- Presses a resin disc, 12 mm thick, down onto the flange of its hub.
- Hub: a round spigot of 53.8 passes through disc and ring and ends 5 mm above the disc. A circlip sits on its end.
- Three M4 socket screws, 25 long with 7 mm heads, on a 64 circle, 120° apart, at about 2 kN each. They are tapped into the 6 mm flange under the disc.
- On one side the disc has an open bay 16 wide, out to radius 34, which the ring must bridge.
- Screw heads of the turning part pass at radius 40.
- Strong alternating magnetic field close by; warm.
- One per machine, 2,000 a year.

Under a bare M4 head the resin would bear 2 kN on 23 mm², nearly 90 MPa, and would creep when warm. A ring 74 mm across with a 54.2 mm bore rests on about 1,800 mm², which makes 3.3 MPa on average. It presses hardest beside its screws: spread at 45° through 4 mm of ring, each screw's 2 kN lies on about 120 mm², or 17 MPa. That is still only a fifth of what a bare head gives.

I make it of 4 mm 5052 sheet. That is stiff enough to bridge the bay, stays 1 mm below the spigot's end and so clear of the circlip, and lets the 25 mm screws reach 9 mm below the disc: right through the flange. Steel would be drawn to the magnets.

The outside leaves 3 mm to the turning screw heads. The bore has 0.2 mm of play all round, since the spigot centres the disc and the ring only has to press. Both faces can stay as rolled, so laser cutting with three 4.5 mm holes and a tumble finish the part.

The part in CadQuery (millimetres):

```python
"""Clamp ring."""

import cadquery as cq

PILOT_PLAY = 0.1
STATOR_BORE = 54
HUB_D = 74
CLAMP_T = 4
STATOR_SCREWS = dict(radius=32, count=3, first=60, d=4, length=25)  # first: the angle of the first bolt; d and length are the bolt's
CLEARANCE = {4: 4.5, 5: 5.5, 6: 6.6, 8: 9, 12: 13.5}  # ISO 273

clamp = (
    cq.Workplane("XY")
    .circle(HUB_D / 2)
    .circle(STATOR_BORE / 2 + PILOT_PLAY)
    .extrude(CLAMP_T)
    .faces(">Z")
    .workplane(origin=(0, 0, CLAMP_T))
    .polarArray(STATOR_SCREWS["radius"], STATOR_SCREWS["first"], 360, STATOR_SCREWS["count"])
    .hole(CLEARANCE[STATOR_SCREWS["d"]])
)

result = clamp
```
